Please design the lid of a crawler's battery case. The case slides into the side of a track, lid outward, and goes to 100 m depth, where the water presses with 1.0 MPa.

Taking the centre of the mouth as datum: the mouth is 440 x 136 mm with 14 mm corner radii. Round it runs a flat rim, 18 mm wide and 10 mm thick, which can be tapped. An O-ring lies in the rim, in a groove 4.7 mm wide, centred 4.5 mm outside the mouth. The case's 8 mm walls need support at the top against the pressure.

Three padded straps, 30 mm wide, cross the lid at 0 and ±197 mm along its length and press on it. Between them, at ±78 mm, go two pull handles with M5 screws 160 mm apart; they stand 9 mm high. All must stay within 19.5 mm of the rim, the belt's edge. We build 24 cases a year.

Thickness comes first. The water bends the lid across the 136 mm mouth, and 10 mm of 6061-T6 sees 6 x (1.0 x 136² / 8) / 10² = 139 MPa, half its yield. With the handles' 9 mm it stays 0.5 mm inside the belt's edge.

The outline, 476 x 172 mm, is laser-cut. The mill then cuts the seal face and a spigot 2 mm deep that fits the mouth and props the case's walls.

As the lid bows it prises at its screws, so they are many: nine M4 on each long side and two at each end. Their stress, about 320 MPa by estimate, is still to be tested. The heads sink into 5 mm counterbores, because the straps cross some of them.

The handles' M5 threads go right through, which is safe because they lie outside the O-ring. Hard anodising protects the lid from the sea.

The model, in FreeCAD:

```python
"""Battery lid."""

import FreeCAD as App
import Part
from FreeCAD import Vector

LID_SPIGOT = 2
LID_LEAD = 0.5
CASE_R = 14
RIM_W = 18
SCREW_EDGE = 5.5
BATTERY_ROOM = (440, 136)
BATTERY_LID_T = 10
BATTERY_SCREWS = (9, 2)
HANDLE_YS = (-78, 78)
HANDLE_PITCH = 160


def on_top(points, z):
    return [Vector(x, y, z) for x, y in points]


def drill(shape, places, d, depth):
    return shape.cut([Part.makeCylinder(d / 2, depth, p - Vector(0, 0, depth)) for p in places])


def round_room(room, out, height, z=0):
    """A block whose outline lies so far outside a case's room."""
    length, width = room[0] + 2 * out, room[1] + 2 * out
    block = Part.makeBox(length, width, height, Vector(-length / 2, -width / 2, z))
    uprights = [e for e in block.Edges if e.BoundBox.ZLength > height / 2]
    return block.makeFillet(CASE_R + out, uprights)


def lid_screws(room, counts, rim=RIM_W):
    along = lambda size, n: [(size - 50) * (k / (n - 1) - 0.5) for k in range(n)]
    return [*((x, s * (room[1] / 2 + rim - SCREW_EDGE)) for s in (-1, 1) for x in along(room[0], counts[0])),
            *((s * (room[0] / 2 + rim - SCREW_EDGE), y) for s in (-1, 1) for y in along(room[1], counts[1]))]


def case_lid(room, rim_w, thickness):
    """Its spigot props the case's walls against the water's pressure; z = 0 lies on the rim."""
    plate = round_room(room, rim_w, thickness)
    spigot = round_room(room, -0.1, LID_SPIGOT, -LID_SPIGOT)
    lead = [e for e in spigot.Edges if e.CenterOfMass.z < -LID_SPIGOT + 0.01]
    spigot = spigot.makeChamfer(LID_LEAD, lead)
    return plate.fuse(spigot).removeSplitter()


HANDLE_SCREWS = [(y, s * HANDLE_PITCH / 2) for y in HANDLE_YS for s in (-1, 1)]


def make_battery_lid():
    screws = on_top(lid_screws(BATTERY_ROOM, BATTERY_SCREWS), BATTERY_LID_T)
    lid = case_lid(BATTERY_ROOM, RIM_W, BATTERY_LID_T)
    lid = drill(lid, screws, 4.5, BATTERY_LID_T)
    lid = drill(lid, screws, 8, 5)
    lid = drill(lid, on_top(HANDLE_SCREWS, BATTERY_LID_T), 5, BATTERY_LID_T)  # M5, outside the seal
    return lid


result = make_battery_lid()
Part.show(result)
```
